Below a door operator's gearbox hangs a housing for its brake and hand drive; this part closes its left side. The datum is the hand-drive shaft's axis at the outer face. A flanged ball bearing, 34.9 mm across with a 38.1 mm outer flange, sits there and takes about 85 N sideways and 65 N inward, plus the handwheel's pull. A release cord turns downwards through a bush for a 20 mm hole, 52 mm up and 38 mm forward, at up to 250 N. The rear cover takes #10-32 screws at 58 mm back and 107 up, 42 back and 69 down, and 92 forward and 69 down; its inner faces lie 68.5 mm back and 78 down. The electric box's back is 117 mm forward, with #10-32 screws 10 mm inboard, 85 up and 61 down. The housing's top has a lip facing the inside, 105 to 121 mm up, from 113 mm forward to 46.5 back. Indoors, dusty; 2,000 a year.

Everything here is a hole in one plane except the electric box's screws, so a flat plate with a single bend is enough. I use 2 mm galvanised sheet, laser cut and bent on a press brake. The cord is the largest load: turning a right angle at 250 N it pushes on its hole with about 350 N, which is 250 N down and 250 N inward. The downward part presses on the hole's edge with only 250/(20 x 2) = 6 MPa. The inward part bends the sheet: with a yield of 120 MPa, as in the softest grades, the plate would fold in round the hole at about 2π x 120 x 2²/4 = 750 N, 3 times the load, though the hole's edge may take a slight set sooner.

The front edge turns inwards into a flange 20 mm wide, which lies flat on the box's back. Its screws and the cover's cut their own threads in 4.1 mm holes. The bearing's seat is bored to 34.89 mm for a light press fit, and the inward thrust pulls the bearing's flange against the outer face. The plate ends 2 mm short of the cover at the back and below. Its top is spot welded to the housing's lip. The bearing's line therefore depends on the welding jig, which should locate on this seat.

CAD program (FreeCAD, mm):

```python
"""Left wall.

The origin is 207 mm above the hand-drive shaft's axis and 95 mm inboard of the outer face; x runs inboard, y back and z up.
"""

import math

import FreeCAD as App
import Part
from FreeCAD import Vector

CASE_BASE = -82
HOIST_H = -207
BOX_BACK = -117
CHASSIS_T = 2
SCREW_PILOT = 4.1
ENCLOSURE_HALF, ENCLOSURE_BACK, ENCLOSURE_BOTTOM = 95, 66.5, -283
LIP, ENCLOSURE_FLANGE = 20, (-278, -110)
ENCLOSURE_BOX_SCREWS = [(85, -122), (85, -268)]
CORD_AT = (-38, -155)
CORD_BUSH = (20, 27, 2, 9)
BRAKE_COVER_SCREWS = [(58, -100), (42, -276), (-92, -276)]
HOIST_BEARING = (15.875, 34.9, 11, 38.1, 1.6)  # bore, outside, width, flange, its thickness
HOIST_SEAT = HOIST_BEARING[1] - 0.01
BRAKE_TOP = CASE_BASE - CHASSIS_T

side = -1
top = BRAKE_TOP

t, x = CHASSIS_T, side * ENCLOSURE_HALF
low, high = ENCLOSURE_FLANGE

wall = Part.makeBox(
    t,
    ENCLOSURE_BACK - BOX_BACK - 2 * t,
    top - ENCLOSURE_BOTTOM,
    Vector(x, BOX_BACK + 2 * t, ENCLOSURE_BOTTOM),
)

# The flange and its square bend, drawn from the centre of the bend
diagonal = math.sqrt(0.5)
outer_start = Vector(-2 * t, 0, 0)
outer_mid = Vector(-2 * t * diagonal, -2 * t * diagonal, 0)
outer_end = Vector(0, -2 * t, 0)
lip_outer = Vector(LIP - 2 * t, -2 * t, 0)
lip_inner = Vector(LIP - 2 * t, -t, 0)
inner_start = Vector(0, -t, 0)
inner_mid = Vector(-t * diagonal, -t * diagonal, 0)
inner_end = Vector(-t, 0, 0)
profile = Part.Wire([
    Part.Arc(outer_start, outer_mid, outer_end).toShape(),
    Part.makeLine(outer_end, lip_outer),
    Part.makeLine(lip_outer, lip_inner),
    Part.makeLine(lip_inner, inner_start),
    Part.Arc(inner_start, inner_mid, inner_end).toShape(),
    Part.makeLine(inner_end, outer_start),
])
flange = Part.Face(profile).extrude(Vector(0, 0, high - low))
flange.translate(Vector(x + 2 * t, BOX_BACK + 2 * t, low))
wall = wall.fuse(flange).removeSplitter()

holes = [(0, HOIST_H, HOIST_SEAT), (*CORD_AT, CORD_BUSH[0]), *[(*at, SCREW_PILOT) for at in BRAKE_COVER_SCREWS]]
for y, h, d in holes:
    wall = wall.cut(Part.makeCylinder(d / 2, t, Vector(x, y, h), Vector(1, 0, 0)))

for across, h in ENCLOSURE_BOX_SCREWS:
    wall = wall.cut(Part.makeCylinder(SCREW_PILOT / 2, t, Vector(side * across, BOX_BACK, h), Vector(0, 1, 0)))

result = wall
Part.show(result)
```
